Needed, 40 a year: a cover for the back of a prosthetic finger's middle section, pressed with up to 20 N near either end. Origin at the knuckle, x along the finger, z toward the palm side, in mm. It fastens to a flat at z = −10.6 that runs from x = 37 to 58: two cheeks between 4.7 and 7 either side of the middle, joined by a web at x 43.5 to 52.5. Past the flat the cheeks go on, their edge rising slowly to z = −10.2 at x = 69. A pilot hole for one 2 × 8 tapping screw is at x = 48.5, in a pocket 4.9 × 5.4 × 1. A link 9 wide moves inside, down to z = −14.3 at x = 31. The cover behind ends at x = 25, and the fingertip's begins on a line from (72, −8) to (75, −13). The finger is 18 wide.

One screw has to hold a cover that overhangs its seat at both ends. I make it a trough, 18 mm wide and 46 mm long, with a 1.4 mm wall and an arched rim. It deepens toward the rear, where the link moves inside.

A 7 mm boss meets the seat at x = 48.5. A key on it, 4.5 × 5 × 0.8 mm, enters the pocket with 0.2 mm play all round and shows the cover its place. The tightened screw keeps it from turning; if it slips, the side walls, 0.6 mm off the cheeks, stop it after about 1.6°, before the key's play is used up at 4.8°. The screw's head is sunk from the back.

A press near an end would lever the cover about that boss. So a rib runs along each side from x = 39 to 66, over the cheeks, and stands 0.2 mm off the seat's plane. In normal use the boss alone locates the cover; under a knock the ribs land on the cheeks and share the load.

It is filament printed in ABS, standing on its rear end, and painted white. A knock then bends it across the layers, which is one more reason for the ribs.

The model, in CadQuery:

```python
"""Front back shell."""

import math
import cadquery as cq

CLEAR = 2.2
HEAD_ROOM = 4.6
PLAY = 0.2  # between the ribs and the seat's plane
BOSS_D = 7
SHELL_HALF, SHELL_WALL = 9, 1.4

MIDDLE_SEAT = -10.6
MIDDLE_SCREW = (48.5, -13.2)
BACK_KEY = (9, 5, 0.8)  # twice the key's length, then its width and its height
FRONT_RIBS = [(39, 66, -SHELL_HALF, -5), (39, 66, 5, SHELL_HALF)]
FRONT_BACK = [(x, -SHELL_HALF, SHELL_HALF, z, -4, 3) for x, z in ((24, -21.2), (34, -18.8), (44, -16.6), (54, -15.1), (64, -14.4), (74, -14.4))]
FRONT_BACK_RIM = [(26.5, -15.4), (31, -13.2), (38, -11), (47, -9.5), (56, -8.9), (65, -9.3), (72.5, -10.4)]
SHELL_CORNER = 2.5


def below(rim, corner, reach=120):
    """All that lies below a curve in the side view (x, z); its ends are blended over the corner's reach."""
    points = [cq.Vector(x, 0, z) for x, z in rim]
    first, last = points[0], points[-1]
    curve = cq.Edge.makeSpline(points)
    cut = corner / curve.Length()
    top = curve.trim(curve.paramAt(cut), curve.paramAt(1 - cut))
    drop = cq.Vector(0, 0, -corner)
    corners = [last + drop, cq.Vector(last.x, 0, -reach), cq.Vector(first.x, 0, -reach), first + drop]
    edges = [top, cq.Edge.makeBezier([top.endPoint(), last, corners[0]])]
    edges += [cq.Edge.makeLine(a, b) for a, b in zip(corners, corners[1:])]
    edges.append(cq.Edge.makeBezier([corners[-1], first, top.startPoint()]))
    profile = cq.Wire.assembleEdges(edges)
    return cq.Workplane("XZ").add(profile).toPending().extrude(SHELL_HALF + 1, both=True)


def section(x, y0, y1, z0, z1, n, count=24):
    """A rounded outline across x. n: 2 is an ellipse, 4 nearly square."""
    points = []
    for k in range(count):
        angle = math.radians(90 + 360 * k / count)
        c, s = math.cos(angle), math.sin(angle)
        r = (abs(c) ** n + abs(s) ** n) ** (-1 / n)
        points.append(cq.Vector(x, (y0 + y1) / 2 + r * c * (y1 - y0) / 2, (z0 + z1) / 2 + r * s * (z1 - z0) / 2))
    return cq.Wire.assembleEdges([cq.Edge.makeSpline(points, periodic=True, parameters=list(range(count + 1)))])


def skin(rows, wall=0):
    """The smooth body through rows (x, y0, y1, z0, z1, n); with a wall, the room inside it."""
    inset = []
    for k, row in enumerate(rows):
        a, b = rows[max(k - 1, 0)], rows[min(k + 1, len(rows) - 1)]
        sides = [row[i] + wall * math.hypot(1, (b[i] - a[i]) / (b[0] - a[0])) * (1 if i % 2 else -1) for i in range(1, 5)]
        past = bool(wall) * ((k == len(rows) - 1) - (k == 0)) * 0.5
        inset.append((row[0] + past, *sides, row[5]))
    return cq.Workplane(obj=cq.Solid.makeLoft([section(*row) for row in inset]))


screw = MIDDLE_SCREW
seat = MIDDLE_SEAT
length, width, height = BACK_KEY

# The room inside the shell, less the screw's boss and the ribs
boss = cq.Workplane("XY", origin=(screw[0], 0, seat - 12)).circle(BOSS_D / 2).extrude(12)
room = skin(FRONT_BACK, SHELL_WALL).cut(boss)
for x0, x1, y0, y1 in FRONT_RIBS:
    rib = cq.Workplane("XY", origin=(x0, y0, seat - 12)).box(x1 - x0, y1 - y0, 12 - PLAY, centered=False)
    room = room.cut(rib)

# The key on the boss
key = (
    cq.Workplane("XY", origin=(screw[0], 0, seat - 0.5))
    .rect(length / 2, width)
    .extrude(height + 0.5)
)

# Clearance for a screw that enters from the back
grip = seat - screw[1] + height
shank = cq.Workplane("XY", origin=(screw[0], 0, screw[1] - 0.5)).circle(CLEAR / 2).extrude(grip + 1)
head = cq.Workplane("XY", origin=(screw[0], 0, screw[1] - 4)).circle(HEAD_ROOM / 2).extrude(4)

result = (
    skin(FRONT_BACK)
    .cut(room)
    .intersect(below(FRONT_BACK_RIM, SHELL_CORNER))
    .union(key)
    .cut(shank)
    .cut(head)
)
```
